At each end of a low robot vehicle, a dark band closes the upper part of a slot under the deck and carries two signal lamps. Heights are from the floor. The deck's underside is at 210 mm, and a laser scanner needs the slot open from 166 to 186 mm. The band wraps round the end between two side panels, whose inner faces are 547 mm apart. They end 329 mm from the vehicle's middle, and each offers an M4 screw 316 mm from the middle, 197 mm up. The lamp lenses, 39.5 x 9.5 mm with round ends, sit 155 mm either side of centre, also 197 mm up. A Wi-Fi aerial is stuck behind one band and must work through it. The deck's edge is at least 415 mm from the middle. We make 100 bands a year.

Steel would shield the aerial, so the band is plastic. I take 2 mm polycarbonate in dark blue, which also survives a knock from a pallet. At this number a mould isn't worth it: the strip is milled flat, as a laser would char polycarbonate, and bent hot over a form.

It runs from 186 to 209 mm above the floor, so the scanner's slot stays open and 1 mm is left under the deck. The front face is 408 mm from the middle, behind the deck's edge. The corners have a 28 mm inside radius, gentle enough for a simple form.

The two legs run on behind the side panels to 215 mm from the middle, so no end shows. They stand 4 mm inside the panels, and a 6.3 mm hole in each takes a threaded insert whose collar fills that gap. Two 40 x 10 mm slots leave the lenses 0.25 mm all round for glue.

The part in OpenSCAD (millimetres):

```openscad
// Slot window.

$fn = 96;

BASE_HALF = 275;
SKIN_T = 1.5;
TONGUE_SCREW = [316, 197];
WINDOW_T = 2;
WINDOW_Z = [186, 209];
WINDOW_Y = [215, 408];
WINDOW_CORNER = 28;
LAMP_X = 155;
LAMP_Z = 197;
LAMP_LENS = [40, 10];
CHASSIS_T = 4;

CHASSIS_HALF = BASE_HALF - SKIN_T;
WINDOW_HALF = CHASSIS_HALF - CHASSIS_T;
INSERT_D = 6.3;

eps = 0.01;

module slot(length, width) {
    hull()
        for (side = [-1, 1])
            translate([side * (length - width) / 2, 0])
                circle(d = width);
}

// A rectangle from y = -far to y = -near, its two corners at -far rounded.
module tray(half, near, far, r) {
    hull() {
        for (side = [-1, 1])
            translate([side * (half - r), r - far])
                circle(r);
        translate([-half, r - far])
            square([2 * half, far - r - near]);
    }
}

// The section of the bent sheet; WINDOW_CORNER is the inside radius.
module band() {
    difference() {
        tray(WINDOW_HALF, WINDOW_Y[0], WINDOW_Y[1], WINDOW_CORNER + WINDOW_T);
        tray(WINDOW_HALF - WINDOW_T, WINDOW_Y[0] - eps, WINDOW_Y[1] - WINDOW_T, WINDOW_CORNER);
    }
}

// A dark blue band for the lamps, hung on the side panels. Below it the slot is open, for the scanner's beam.
module slot_window() {
    difference() {
        translate([0, 0, WINDOW_Z[0]])
            linear_extrude(WINDOW_Z[1] - WINDOW_Z[0])
                band();

        for (side = [-1, 1])
            translate([side * LAMP_X, WINDOW_T - WINDOW_Y[1], LAMP_Z])
                rotate([-90, 0, 0])
                    translate([0, 0, -WINDOW_T - eps])
                        linear_extrude(WINDOW_T + 2 * eps)
                            slot(LAMP_LENS[0], LAMP_LENS[1]);

        translate([0, -TONGUE_SCREW[0], TONGUE_SCREW[1]])
            rotate([90, 0, 90])
                cylinder(d = INSERT_D, h = 2 * (WINDOW_HALF + eps), center = true);
    }
}

slot_window();
```
